- This is the moving front shell of a round robot vacuum cleaner, 353 mm across. It meets furniture first.
- Datum: robot's middle, y forward, z from the floor.
- Motion: 5 mm straight back, 1 degree of swing each way.
- Above: a fixed shelf at z 75, out to radius 160, on which its top edge rides. The fixed rim that it continues is 79.6 high at radius 156.
- Below: a strip at z 22, held by ten 2.2 mm screws at radius 172, at 7, 21, 42, 66 and 84 degrees either side of the nose.
- Stops: the chassis floor, z 22.3 to 25.1, is met at radius 169.4 at 7 and 21 degrees, both taken about a point 5 mm behind the robot's middle, where the shell's own middle lies when it is pushed in.
- A separate dark pane for infrared sensors goes in between z 46 and 64, up to 158 mm either side.
- A receiver turret, 19.2 mm across, stands at y 159.5.
- Two sprung arms push on its inside at z 33 to 38, with 3 to 4.5 N together.
- Knock: 4 kg at 0.5 m/s, 0.5 J.
- 500,000 a year.

A knock of 0.5 J is far more than the arms' springs absorb, so the shell has to carry it to the stops. I mould it in ABS with a 2.8 mm side wall, covering 186 degrees of the body.

The screw bosses do two jobs. They are 5.2 mm across at radius 172, so their inner faces lie at 169.4, and those at 7 and 21 degrees land squarely on the chassis's stops. They merge with the wall, which backs them up.

The top turns inward as a rim and ends in a lip 0.3 mm above the shelf, which carries the shell if someone leans on it. A shallow collar surrounds the turret's seat, with holes for its two screws and a slot for its plug.

The sensor opening is one slot, 18 mm high and 316 mm wide, for a separate dark pane. One slide forms it, and lifters free the tops of the bosses.

CAD program (CadQuery, mm):

```python
"""Bumper."""

from math import cos, radians, sin, tan
import cadquery as cq

SIDES = (1, -1)  # right, left
FAR = 200  # beyond every piece


def pairs(*points):
    """Each point and its mirror image on the left."""
    return [(side * x, y) for x, y in points for side in SIDES]


def ahead(radius, angle):
    """The point at that radius, so many degrees to the right of straight ahead."""
    return radius * sin(radians(angle)), radius * cos(radians(angle))


draft = 0.6
lean = tan(radians(draft))
gap = 0.3  # between mouldings that pass each other
lead_in = 0.3  # chamfer at the mouth of a bore and on the end of a peg
small_screw = 2.2
small_hole = 2.5
body_r = 176.5
top_z = 80
skirt_z = 22  # lower edge of bumper and skirts
shell = 2.8
rim_t = 2.2
rim_r, rim_z, shoulder_z, shoulder_round = 156, 79.6, 75.3, 3.5
ledge_z = 75
bumper_edge = ((rim_r, 2.5), (180, -12.3))
receiver_y, receiver_r, collar_r = 159.5, 9.6, 11
receiver_screws = pairs((5.6, receiver_y))
strip_screw_r, strip_boss = 172, 5.2
strip_screws = pairs(*(ahead(strip_screw_r, angle) for angle in (7, 21, 42, 66, 84)))
bumper_boss_z = 30
window_x, window_z = 158, (46, 64)


def side_r(z, inset=0):
    """The radius of the body's side wall at that height."""
    return body_r - inset - (z - skirt_z) * lean


lip_z, collar_z = ledge_z + gap, rim_z - rim_t
inner_z = shoulder_z - 1.7
shoulder = (side_r(shoulder_z), shoulder_z)
inner_corner = (side_r(inner_z, shell), inner_z)

# The rim and side wall in section, from the top of the inner edge round to its underside
rim_profile = (
    cq.Sketch()
    .polygon([
        (rim_r, rim_z),
        shoulder,
        (side_r(skirt_z), skirt_z),
        (side_r(skirt_z, shell), skirt_z),
        inner_corner,
        (rim_r + 1.7, collar_z - 0.4),
        (rim_r + 1.7, lip_z),
        (rim_r, lip_z),
        (rim_r, rim_z),
    ])
    .vertices(cq.selectors.NearestToPointSelector((*shoulder, 0)))
    .fillet(shoulder_round)
    .reset()
    .vertices(cq.selectors.NearestToPointSelector((*inner_corner, 0)))
    .fillet(1.5)
    .reset()
)

right_half = [*bumper_edge, (FAR, bumper_edge[1][1]), (FAR, FAR)]
in_front_of_edge = (
    cq.Workplane("XY")
    .polyline(right_half + [(-x, y) for x, y in reversed(right_half)])
    .close()
    .extrude(FAR)
)

bumper = (
    cq.Workplane("YZ")
    .placeSketch(rim_profile)
    .revolve(360, (0, 0, 0), (0, 1, 0))
    .intersect(in_front_of_edge)
)

# Collar round the receiver
collar = (
    cq.Workplane(cq.Plane((0, receiver_y, lip_z + gap), (1, 1, 0), (0, 0, 1)))
    .circle(collar_r)
    .extrude(top_z + 0.4 - lip_z - gap, taper=draft)
)
under_collar = cq.Workplane("XY", origin=(0, 145, lip_z)).box(
    2 * collar_r, 20, collar_z - 0.4 - lip_z, centered=(True, False, False)
)
receiver_seat = (
    cq.Workplane("XY", origin=(0, receiver_y, top_z - 1))
    .circle(receiver_r + 0.1)
    .extrude(2)
)
receiver_holes = (
    cq.Workplane("XY", origin=(0, 0, 70))
    .pushPoints(receiver_screws)
    .circle(small_hole / 2)
    .extrude(top_z - 70)
)
# passes the receiver's plug; the receiver stands on its front edge
plug_opening = (
    cq.Workplane("XY", origin=(0, receiver_y - 3.2, 70))
    .rect(5, 8.4)
    .extrude(top_z - 70)
    .edges("|Z")
    .fillet(0.5)
)
bumper = (
    bumper.union(collar)
    .cut(under_collar)
    .cut(receiver_seat)
    .cut(receiver_holes)
    .cut(plug_opening)
)

# Bosses for the strip's screws
strip_bosses = (
    cq.Workplane("XY", origin=(0, 0, skirt_z))
    .pushPoints(strip_screws)
    .circle(strip_boss / 2)
    .extrude(bumper_boss_z - skirt_z, taper=draft)
)

# Cored holes for thread-forming screws, from their chamfered mouth
pilot_r, pilot_depth = 0.4 * small_screw, bumper_boss_z - 1.5 - skirt_z
pilot = (
    cq.Workplane("XZ")
    .polyline([
        (0, 0),
        (pilot_r + lead_in, 0),
        (pilot_r, lead_in),
        (pilot_r - pilot_depth * lean, pilot_depth),
        (0, pilot_depth),
    ])
    .close()
    .revolve(360, (0, 0, 0), (0, 1, 0))
    .val()
)
pilots = (
    cq.Workplane("XY", origin=(0, 0, skirt_z))
    .pushPoints(strip_screws)
    .eachpoint(lambda loc: pilot.moved(loc), True)
)

window = cq.Workplane("XY", origin=(0, 50, window_z[0])).box(
    2 * window_x, FAR - 50, window_z[1] - window_z[0], centered=(True, False, False)
)

result = bumper.union(strip_bosses).cut(pilots).cut(window)
```
